The control box of a driverless truck needs a top, back and floor between two side plates 664 mm apart and behind a front frame 392 mm high. Measure from the frame's rear face and the middle of the width: the load starts 315 mm back, and the electronics need 240 mm of depth inside. The roof carries a lidar on feet 160 × 76 around 195 mm back, a mast on feet 64 × 44 around x -20, 60 back, a camera at (-250, 55) with screws 50 apart, a lamp at (290, 65), an aerial at (245, 30) and a hood at (±110, 15); a camera arm hangs from the floor 235 back by two screws 44 apart across the width, and its cable enters the floor 195 back. An equipment plate fixes to the back at four points, 550 × 270, and stands 9 mm off its inner face. The electronics give off heat; 200 a year, indoors.

Top, back and floor can be one sheet with two bends, which saves two long welds and keeps the roof's holes true to the back's. I take 3 mm S235, stiff enough for a lidar and a mast over a 664 mm span, and soft enough for press-in nuts. The depth is 267 mm. That leaves 264 inside and stays 48 mm clear of the load. The bends have an outside radius of 6 mm, and the side plates follow it.

All openings are laser-cut flat before bending. Roof and floor units that screw down from outside get 6.4 mm holes for press-in M5 nuts, because nobody can hold a loose nut inside a closed box. The mast is screwed from inside, so its holes are plain 5.5 mm. Four 7.1 mm holes take standoffs for the equipment plate.

Air enters by 24 slots of 60 × 6 mm in the floor and leaves by 10 near the top of the back.

The model, in build123d:

```python
"""Box wrap. X = 0 is the middle of the width, Y = 245 the front frame's rear face, with +Y toward the load; Z is the height above the ground."""

from math import acos, sin, tan
from build123d import *

SIDES = (-1, 1)
CUT = Mode.SUBTRACT
FRAME_X = 335
BOX_FRONT, BOX_BACK, BOX_FOOT, BOX_TOP, BOX_T = 242, 512, 1580, 1972, 3
BOX_Z = (BOX_FOOT + BOX_TOP) / 2
HOOD_SCREWS = ((-110, 260), (110, 260))
STAND_Y = 440
STAND_FEET = (160, 76)
MAST_AT = (-20, 305)
MAST_FEET = (64, 44)
SIDE_CAMERA_AT = (-250, 300)
LAMP_AT = (290, 310)
AERIAL_AT = (245, 275)
ARM_AT = (0, 480)
BOX_HOLE = 20
ARM_LEAD = (0, 440)
CLINCH_HOLE, STANDOFF_HOLE = 6.4, 7.1  # self-clinching M5
RACK_SCREWS = (550, 270)
WAYS = {"X": (Plane.YZ, Vector(1, 0, 0)), "Y": (Plane.XZ, Vector(0, 1, 0)), "Z": (Plane.XY, Vector(0, 0, 1))}


def outline(*corners):
    """A polygon through corners (u, v) or (u, v, radius)."""
    spans = []
    for k, corner in enumerate(corners):
        here, radius = Vector(corner[:2]), corner[2] if len(corner) > 2 else 0
        back, on = [(Vector(corners[i % len(corners)][:2]) - here).normalized() for i in (k - 1, k + 1)]
        half = acos(max(-1, min(1, back.dot(on)))) / 2
        leg = radius / tan(half)
        spans.append((here + back * leg, here + (back + on).normalized() * (radius / sin(half) - radius) if radius else None, here + on * leg))
    edges = []
    for (start, middle, end), following in zip(spans, spans[1:] + spans[:1]):
        if middle is not None:
            edges.append(Edge.make_three_point_arc(start, middle, end))
        if (following[0] - end).length > 1e-6:
            edges.append(Edge.make_line(end, following[0]))
    return Face(Wire(edges))


def window(u0, u1, v0, v1, r=0):
    return outline((u0, v0, r), (u1, v0, r), (u1, v1, r), (u0, v1, r))


def centred(size, r=0, at=(0, 0)):
    return window(at[0] - size[0] / 2, at[0] + size[0] / 2, at[1] - size[1] / 2, at[1] + size[1] / 2, r)


def disc(d, at=(0, 0)):
    return Face(Wire.make_circle(d / 2, Plane(origin=at)))


def inset(corners, by, closed=True):
    """The corners of the line that runs a given distance to the left of the given one."""
    moved = []
    for k, c in enumerate(corners):
        here = Vector(c[:2])
        before, after = [(Vector(corners[(k + s) % len(corners)][:2]) - here).normalized() * s for s in SIDES]
        if not closed and k in (0, len(corners) - 1):
            before = after = before if k else after
        way = (before + after).normalized()
        shift = Vector(-way.Y, way.X) * (by / way.dot(after))
        radius = c[2] - (by if before.cross(after).Z > 0 else -by) if len(c) > 2 and c[2] else 0
        moved.append((c[0] + shift.X, c[1] + shift.Y, radius))
    return moved


def folded(t, *path):
    """The section of a sheet whose one face follows the path and whose metal lies to the left of it."""
    return outline(*path, *reversed(inset(path, t, closed=False)))


def grid(size, at=(0, 0)):
    return [(at[0] + i * size[0] / 2, at[1] + j * size[1] / 2) for i in SIDES for j in SIDES]


def pair(pitch, at=(0, 0), upright=False):
    return [(at[0], at[1] + s * pitch / 2) if upright else (at[0] + s * pitch / 2, at[1]) for s in SIDES]


def slab(sketch, axis, a, b, mode=Mode.ADD, on=Location()):
    """Extrudes one or several sketches along an axis, from a to b; on shifts and turns the feature."""
    plane, way = WAYS[axis]
    faces = [on * Location(way * a) * plane.location * face for face in (sketch if isinstance(sketch, list) else [sketch])]
    extrude(faces, amount=b - a, dir=(on * Location(way)).position - on.position, mode=mode)


def holes(d, axis, points, a=-3000, b=3000, on=Location()):
    slab([disc(d, p) for p in points], axis, a, b, CUT, on)


def mast_feet():
    return grid(MAST_FEET, MAST_AT)


def roof_screws():
    return [*HOOD_SCREWS, *grid(STAND_FEET, (0, STAND_Y)), *pair(50, SIDE_CAMERA_AT, upright=True)]


r, front = 2 * BOX_T, BOX_FRONT + BOX_T
top, bottom, back = (BOX_TOP - BOX_T, BOX_TOP), (BOX_FOOT, BOX_FOOT + BOX_T), (BOX_BACK - BOX_T, BOX_BACK)
with BuildPart() as p:
    slab(folded(BOX_T, (front, BOX_FOOT), (BOX_BACK, BOX_FOOT, r), (BOX_BACK, BOX_TOP, r), (front, BOX_TOP)), "X", BOX_T - FRAME_X, FRAME_X - BOX_T)
    holes(CLINCH_HOLE, "Z", roof_screws(), *top)
    holes(5.5, "Z", mast_feet(), *top)
    holes(24, "Z", [MAST_AT], *top)
    holes(16, "Z", [SIDE_CAMERA_AT], *top)
    holes(BOX_HOLE, "Z", [(0, STAND_Y)], *top)
    holes(22.5, "Z", [LAMP_AT], *top)
    holes(12.5, "Z", [AERIAL_AT], *top)
    holes(CLINCH_HOLE, "Z", pair(44, ARM_AT), *bottom)
    holes(BOX_HOLE, "Z", [ARM_LEAD], *bottom)
    holes(STANDOFF_HOLE, "Y", grid(RACK_SCREWS, (0, BOX_Z)), *back)
    slab([centred((60, 6), 2.9, (x, y)) for x in (-230, -150, 150, 230) for y in range(300, 420, 20)], "Z", *bottom, CUT)  # vents
    slab([centred((60, 6), 2.9, (x, z)) for x in (-160, -80, 0, 80, 160) for z in (1930, 1944)], "Y", *back, CUT)

result = p.part
```
